The moving table of a linear stage carries 47 kg and takes 2,080 N peak thrust. x runs from its middle, y from mid-plane, z from the stage's underside.

- Guide blocks, 34 wide: tops z 45, centres x ±27, y ±42, M4 threads 13 each side of centre. The -y pair is the reference.
- Nut bracket: top z 59, 48 wide, M5 threads at x 15.5 and 39.5, y ±19.5; 4 mm pins at x 27.5. A grease nipple stands at x 50.5, y 0, up to z 68.5.
- Fixed cover above: underside z 70 out to y 34, then falling to z 66.4 at y 55; ribs y 43.5 to 48.5 down to z 55; edges y 57.5, down to z 65.
- Fixed walls: inner faces y ±67, tops z 58.
- Fixed bearing housing: its nose, y ±24 and up to z 58, reaches under the table from the -x end, as far as x 0.5 when the buffers are met.
- Tool plate at z 76: M6 at x ±37, y ±65; 6 mm pins at x 0.
- Wings' outer faces: one M5 thread in each, at x -8, z 66, 7 deep.
- Sensor flag: M3 screws from below at x 0, y 31 and 38, z 45.
- Buffers meet the ends at y ±33, z 53.5, with 1.9 kN each.

Length up to 95: the buffers' faces stand 565 apart, and the travel between them is 470. Yearly need: 600.

The table has to pass under a fixed cover yet carry a plate above it, so two 12 mm wide wings rise beside the cover to z 76. This section is constant along x, which suits an extrusion in 6061-T6. It is sawn to 95 mm, then milled where it mates.

The deck is 9.5 mm thick over the bracket. Grooves and gutters follow the cover with 1.5 mm of air, leaving 8.5 mm of metal above the blocks.

Both block seats are milled together. The reference blocks lie against a 3.5 mm shoulder; the other side has 0.5 mm to spare, so it cannot force the rails. Block and bracket screws enter from above, with sunk heads under the cover.

One bracket pin fits a reamed hole and the other a slot, so pin spacing cannot bind. A notch over the nipple admits a grease gun. Tool threads and pin holes are 12 mm deep.

The model, in CadQuery:

```python
"""Saddle."""

import cadquery as cq

LENGTH = 740
PLATE_T = 10
DIE_R = 0.4  # least corner radius of the extrusions
PITCH = {3: 0.5, 4: 0.7, 5: 0.8, 6: 1}
CLEAR = {3: 3.4, 4: 4.5, 5: 5.5, 6: 6.6}
CBORE = {4: 7.5, 5: 9.5, 6: 11}
CBORE_DEEP = {4: 4.4, 5: 5.5}
DOWEL_D = 4
DOWEL_MOUTH = 4.6
STROKE = 450
OVERTRAVEL = 10
SADDLE_L = 95
BUFFER_H = 20
BUFFER_GIVE = 8  # all metal stays so far apart when the buffers are met
X_MAX = LENGTH - PLATE_T - BUFFER_H - SADDLE_L / 2
X_MIN = X_MAX - STROKE - 2 * OVERTRAVEL
RAIL_Y = 42
SEAT_Z = 21
BLOCK_W = 34
BLOCK_H = 24
BLOCK_HOLES = 26
BLOCK_X = 27
BLOCK_TOP = SEAT_Z + BLOCK_H
ADJUST = 0.5  # room on the side that is dialled in to the reference side
SKIM = 0.5
PIN_D = 6
STIFFENER_Y, STIFFENER_T, STIFFENER_Z = 46, 5, 55
WING_Y0, WING_Y1, WING_Z0, WING_Z1, WING_R = 59, 71, 59, 76, 2
TOOL_PITCH, TOOL_Y, TOOL_TAP, TOOL_CSK = 37, 65, 12, 7.2
TOOL_PIN_DEEP = 12  # the outer holes of each wing are M6, the middle one is reamed H7 for the tool's locating pin
SIDE_HOLE_X, SIDE_HOLE_Z, SIDE_TAP, SIDE_CSK = -8, 66, 7, 6  # M5; its thread, and its twin in the far wing
SADDLE_SIDE_Y, SADDLE_LIP_Z = 65.5, 41.5
DECK_Z, DECK_Y, DECK_EDGE_Z = 68.5, 34, 67
GUTTER_Z = 63.5  # the cover's edge hangs into it
COVER_GAP = 1.5  # round the cover's ribs
TUNNEL_Y, TUNNEL_Z = RAIL_Y - BLOCK_W / 2, 59
BLOCK_SCREWS = [(RAIL_Y - BLOCK_HOLES / 2, 25), (RAIL_Y + BLOCK_HOLES / 2, 20)]  # y, length
BLOCK_GRIP = 5.5
GREASE_HOLE = 25  # for a grease gun's coupler, over the ball nut's nipple
SCREW_X = 193
NUT_L = 47
FLANGE_T = 10
NUT_X = SCREW_X + BUFFER_GIVE + NUT_L - FLANGE_T - X_MIN  # the flange's seat, from the saddle's middle
NIPPLE_X = NUT_X + FLANGE_T / 2
BRACKET_L = 36
BRACKET_X = NUT_X - BRACKET_L / 2
BRACKET_PITCH, BRACKET_SCREW_Y = 24, 19.5  # four screws, and on each side a dowel between them
DOWEL_SLOT, DOWEL_SLOT_DEEP, DOWEL_PLAY = 5, 8, 0.02  # the saddle takes one dowel in a reamed hole, the other in a slot
FLAG_HOLES_Y, FLAG_TAP = (31, 38), 6.5
SIDES = (-1, 1)  # -1 is the reference side
BRACKET_XY = [(BRACKET_X + t * BRACKET_PITCH / 2, s * BRACKET_SCREW_Y) for t in SIDES for s in SIDES]
BRACKET_DOWEL_XY = [(BRACKET_X, s * BRACKET_SCREW_Y) for s in SIDES]
TOOL_XY = [(t * TOOL_PITCH, s * TOOL_Y) for s in SIDES for t in SIDES]
TOOL_PIN_XY = [(0, s * TOOL_Y) for s in SIDES]


def drill_depth(d, deep):
    """Depth of the tap drill's full diameter under a blind thread."""
    return deep + 2 * PITCH[d]


def mirrored(half):
    """A whole outline from its half at y > 0."""
    return half + [(-y, z) for y, z in reversed(half)]


def saddle_section():
    block_side = RAIL_Y + BLOCK_W / 2
    y0, y1 = (STIFFENER_Y + s * (STIFFENER_T / 2 + COVER_GAP) for s in SIDES)
    floor = STIFFENER_Z - COVER_GAP
    groove = [(y1, GUTTER_Z), (y1, floor), (y0, floor), (y0, DECK_EDGE_Z)]
    half = [(TUNNEL_Y, TUNNEL_Z - SKIM), (TUNNEL_Y, BLOCK_TOP - SKIM), (block_side - SKIM, BLOCK_TOP - SKIM), (block_side - SKIM, SADDLE_LIP_Z),
            (SADDLE_SIDE_Y, SADDLE_LIP_Z), (SADDLE_SIDE_Y, WING_Z0), (WING_Y1, WING_Z0), (WING_Y1, WING_Z1 + SKIM), (WING_Y0, WING_Z1 + SKIM),
            (WING_Y0, GUTTER_Z), *groove, (DECK_Y, DECK_Z)]
    return mirrored(half)


def block_screw_seat(length):
    return BLOCK_TOP - BLOCK_GRIP + length


saddle = (
    cq.Workplane("YZ")
    .polyline(saddle_section())
    .close()
    .extrude(SADDLE_L / 2, both=True)
    .edges("|X and (not >Z)")
    .fillet(DIE_R)
    .edges("|X and >Z")
    .fillet(WING_R)
)

# block seats with their reference shoulder, the bracket's seat, and the tool face
block_side = RAIL_Y + BLOCK_W / 2
ON_FLOOR = (True, True, False)
saddle = (
    saddle
    .cut(cq.Workplane("XY", origin=(0, ADJUST / 2, BLOCK_TOP - 10)).box(SADDLE_L, 2 * block_side + ADJUST, 10, centered=ON_FLOOR))
    .cut(cq.Workplane("XY", origin=(0, 0, TUNNEL_Z - 2)).box(SADDLE_L, 2 * TUNNEL_Y - 1, 2, centered=ON_FLOOR))
    .cut(cq.Workplane("XY", origin=(0, 0, WING_Z1)).box(SADDLE_L, 2 * WING_Y1, 2, centered=ON_FLOOR))
)

saddle = (
    saddle.copyWorkplane(cq.Workplane("XY", origin=(0, 0, WING_Z1)))
    .pushPoints(TOOL_XY)
    .cskHole(6, TOOL_CSK, 90, depth=TOOL_TAP)
    .pushPoints(TOOL_XY)
    .hole(6 - PITCH[6], depth=drill_depth(6, TOOL_TAP))
    .pushPoints(TOOL_PIN_XY)
    .cskHole(PIN_D, TOOL_CSK, 90, depth=TOOL_PIN_DEEP)
)

for plane, s in zip(("XZ", "ZX"), SIDES):
    saddle = (
        saddle.copyWorkplane(cq.Workplane(plane, origin=(SIDE_HOLE_X, s * WING_Y1, SIDE_HOLE_Z)))
        .pushPoints([(0, 0)])
        .cskHole(5, SIDE_CSK, 90, depth=SIDE_TAP)
        .pushPoints([(0, 0)])
        .hole(5 - PITCH[5], depth=drill_depth(5, SIDE_TAP))
    )

saddle = saddle.copyWorkplane(cq.Workplane("XY", origin=(0, 0, DECK_Z)))
for y, length in BLOCK_SCREWS:
    saddle = (
        saddle.pushPoints([(t * BLOCK_X, s * y) for s in SIDES for t in SIDES])
        .cboreHole(CLEAR[4], CBORE[4], DECK_Z - block_screw_seat(length), depth=DECK_Z - BLOCK_TOP)
    )
saddle = saddle.pushPoints(BRACKET_XY).cboreHole(CLEAR[5], CBORE[5], CBORE_DEEP[5], depth=DECK_Z - TUNNEL_Z)

saddle = (
    saddle.copyWorkplane(cq.Workplane("YX", origin=(*BRACKET_DOWEL_XY[0], TUNNEL_Z)))
    .pushPoints([(0, 0)])
    .cskHole(DOWEL_D + DOWEL_PLAY, DOWEL_MOUTH, 90, depth=DECK_Z - TUNNEL_Z)
)
saddle = (
    saddle.copyWorkplane(cq.Workplane("XY", origin=(0, 0, TUNNEL_Z)))
    .pushPoints([BRACKET_DOWEL_XY[1]])
    .slot2D(DOWEL_SLOT, DOWEL_D + DOWEL_PLAY, 90)
    .cutBlind(DOWEL_SLOT_DEEP)
    .pushPoints([(NIPPLE_X, 0)])  # notch over the ball nut's nipple
    .circle(GREASE_HOLE / 2)
    .cutBlind(DECK_Z - TUNNEL_Z)
)

flag_holes = [(y, 0) for y in FLAG_HOLES_Y]
saddle = (
    saddle.copyWorkplane(cq.Workplane("YX", origin=(0, 0, BLOCK_TOP)))
    .pushPoints(flag_holes)
    .hole(3, depth=FLAG_TAP)
    .pushPoints(flag_holes)
    .hole(3 - PITCH[3], depth=drill_depth(3, FLAG_TAP))
)

result = saddle
```
